- One half of a wheel row that holds eight free rollers. Two halves meet on the row's mid-plane and trap the roller pins between them.
- Datum: wheel axis and mid-plane, z 0. Each half may reach to z 16, where the next part begins.
- Pins: 5 mm across and 50 long, lying in the mid-plane, tangent to a circle of radius 74, every 45 degrees.
- Rollers: barrels up to 32 across, 41 long with their bushes, free to spin. The wheel rolls on a radius of 90.
- Hub: tapered, 88.6 across at the row's inboard face, 88.1 at z 0 and 87.5 at the outboard face, with eight keys that taper too: about 3.6 wide and out to radius 46.2 at the inboard face, 3.1 and 46.0 at z 0, 2.7 and 45.7 at the outboard face.
- Loads: 275 N on one roller; 6.7 N m from the hub.
- Mud, water, grit, frost.
- 240,000 halves a year.

Splitting the row on the pins' plane means that each pin simply lies in a groove, and no hole has to be cored crosswise. Both halves can be the same moulding, one turned over. Glass-filled nylon takes the load and the wet.

A ring of radius 56 mm leaves 2 mm under the rollers. It is cored out to an outer wall of about 2.4 mm and an inner one of about 4.1, or 2 behind the keyways, so that it cools more evenly than a solid ring. Eight arms rise between the rollers, each with a web, and rounded knuckles wrap the pin ends. Each end is held over about 4 mm: 137 N on 5 × 4.1 mm² is 6.7 MPa, which the nylon carries.

The bore follows the hub's taper in the inboard half; turned over as the outboard half, it sits more loosely. It has sixteen keyways, twice the number of keys, so a half fits either way up and a row can be set half a roller pitch round from its neighbour.

Four screw places at radius 51 alternate between clearance and pilot holes. When one half is turned over, each clearance hole meets a pilot.

The model, in FreeCAD:

```python
"""Carrier half. Its bore and keyways follow the hub's taper at its row."""

import math
import FreeCAD as App
import Part
from FreeCAD import Vector

DRAFT = 1  # degrees, where a wall is given no other
PILOT = {2.9: 2.35, 3.5: 2.8, 4.2: 3.4}  # core holes for thread-forming screws
CLEAR = {2.9: 3.3, 3.5: 3.9, 4.2: 4.6, 3: 3.4, 4: 4.5}
Z_AXIS = Vector(0, 0, 1)


def tan(degrees):
    return math.tan(math.radians(degrees))


def polar(radius, degrees):
    return radius * math.cos(math.radians(degrees)), radius * math.sin(math.radians(degrees))


def around(radius, count, start=0):
    return [polar(radius, start + k * 360 / count) for k in range(count)]


WHEEL_SEAT = 22
HUB_R, HUB_KEYS, KEY_W = 44.3, 8, 3
ROLLERS, ROLLER_R, ROLLER_L, ROLLER_PIN_D, ROLLER_PIN_L, ROW_W = 8, 74, 40, 5, 50, 32
ROWS = [(WHEEL_SEAT + ROW_W / 2, 0), (WHEEL_SEAT + 3 * ROW_W / 2, 180 / ROLLERS)]  # place along the axle, and turn
CARRIER_R, CARRIER_SCREW_R, KNUCKLE_D = 56, 51, 12.8


def outline(corners, z=0, inset=0):
    """A closed wire at height z through counterclockwise (x, y), with each side moved inward."""
    points = [Vector(x, y, z) for x, y in corners]
    normals = [Z_AXIS.cross(b - a).normalize() for a, b in zip(points, points[1:] + points[:1])]
    moved = []
    for k, p in enumerate(points):
        m, n = normals[k - 1], normals[k]
        moved.append(p + (m + n) * (inset / (1 + m.dot(n))))
    return Part.makePolygon(moved + moved[:1])


def prism(corners, z0, z1, draft=DRAFT):
    """An outline at z0 drawn to z1, narrowing by its draft on the way."""
    return Part.makeLoft([outline(corners, z0), outline(corners, z1, abs(z1 - z0) * tan(draft))], True, True)


def peg(d, z0, z1, at=(0, 0), draft=DRAFT):
    """A round post of diameter d at z0, narrowing by its draft toward z1."""
    height = abs(z1 - z0)
    return Part.makeCone(d / 2, d / 2 - height * tan(draft), height, Vector(at[0], at[1], z0), Vector(0, 0, z1 - z0))


def bore(d, z0, z1, at=(0, 0)):
    return Part.makeCylinder(d / 2, z1 - z0, Vector(at[0], at[1], z0))


def rib(x0, x1, thick, z0, z1, draft=0.5):
    """A straight rib along X from x0 to x1, thick at its root z0."""
    return prism([(x0, -thick / 2), (x1, -thick / 2), (x1, thick / 2), (x0, thick / 2)], z0, z1, draft)


def spun(shape, count, start=0):
    return [shape.rotated(Vector(0, 0, 0), Z_AXIS, start + k * 360 / count) for k in range(count)]


def hub_bore(z0, z1, keys):
    """The wheel's bore with its keyways, widest at z0."""
    return [peg(2 * HUB_R + 0.2, z0, z1, draft=0.85), *spun(rib(HUB_R - 3, HUB_R + 2.1, KEY_W + 0.8, z0, z1, 0.75), keys)]


def roller_bore(d, y0, y1):
    """A cylinder on the axis of the roller at +X."""
    return Part.makeCylinder(d / 2, y1 - y0, Vector(ROLLER_R, y0, 0), Vector(0, 1, 0))


row = 0

top, step, end = ROW_W / 2, 180 / ROLLERS, ROLLER_L / 2 + 0.9
corner = ROLLER_R / math.cos(math.radians(step))


def flank(x):
    return App.Rotation(Z_AXIS, -step).multVec(Vector(x, end, 0))


# Spoke: a thin arm and the knuckles of two pins, between the drafted flanks
a, b, c = flank(57), flank(ROLLER_R), flank(95)
arm = [(CARRIER_R - 2, a.y), (a.x, a.y), (c.x, c.y), (c.x, -c.y), (a.x, -a.y), (CARRIER_R - 2, -a.y)]
plate = Part.makeBox(b.x - 50, 40, 4.2, Vector(50, -20, 0))
knuckle = roller_bore(KNUCKLE_D, end - 2, 40).rotated(Vector(0, 0, 0), Z_AXIS, -step)
knuckle = knuckle.common(Part.makeBox(99, 50, 12, Vector(0, -50, 0)))
knuckles = [knuckle, knuckle.mirror(Vector(0, 0, 0), Vector(0, 1, 0))]
spoke = prism(arm, 0, 7, 3).common(plate.multiFuse(knuckles).removeSplitter())

side = [(50, 0), (corner - 1, 0), (corner - 3, 6), (CARRIER_R - 1, top - 2), (50, top - 2)]
side = Part.makePolygon([Vector(x, -10, z) for x, z in side + side[:1]])
web = rib(CARRIER_R - 2, corner, 2.6, 2, top, 1).common(Part.Face(side).extrude(Vector(0, 20, 0)))
spoke = spoke.fuse(web).removeSplitter()
spoke = spoke.cut(peg(7, -0.1, 3.8, (corner - 0.6, 0), 22))  # cored out between the pins' ends

# Ring, hollow from below
half = Part.makeCone(CARRIER_R, CARRIER_R - 0.4, top)
half = half.makeFillet(1.5, [e for e in half.Edges if e.BoundBox.ZMin > top - 0.01])
groove = Part.makeCone(CARRIER_R - 2.4, CARRIER_R - 2.8, top - 1.6, Vector(0, 0, -1))
groove = groove.cut(Part.makeCone(48.2, 48.6, top - 1.6, Vector(0, 0, -1)))
half = half.cut(groove)

half = half.multiFuse(spun(spoke, ROLLERS, step)).removeSplitter()
screws = around(CARRIER_SCREW_R, 4, step)
rim = bore(2 * CARRIER_R - 1.4, -1, top)
half = half.multiFuse([peg(6.6 + 2.6 * (k % 2 == 0), top - 1, 0, at, 0.5).common(rim) for k, at in enumerate(screws)]).removeSplitter()
half = half.cut(hub_bore(ROWS[row][0] - WHEEL_SEAT + 0.1, -0.1, 2 * HUB_KEYS))
half = half.cut(spun(roller_bore(ROLLER_PIN_D + 0.04, -ROLLER_PIN_L / 2 - 0.1, ROLLER_PIN_L / 2 + 0.1), ROLLERS))
for k, at in enumerate(screws):
    half = half.cut([bore(PILOT[2.9], -1, 12, at)] if k % 2 else [bore(CLEAR[2.9], -1, 4, at), peg(6, 3, top + 1, at, -DRAFT)])

result = half.removeSplitter()
Part.show(result)
```
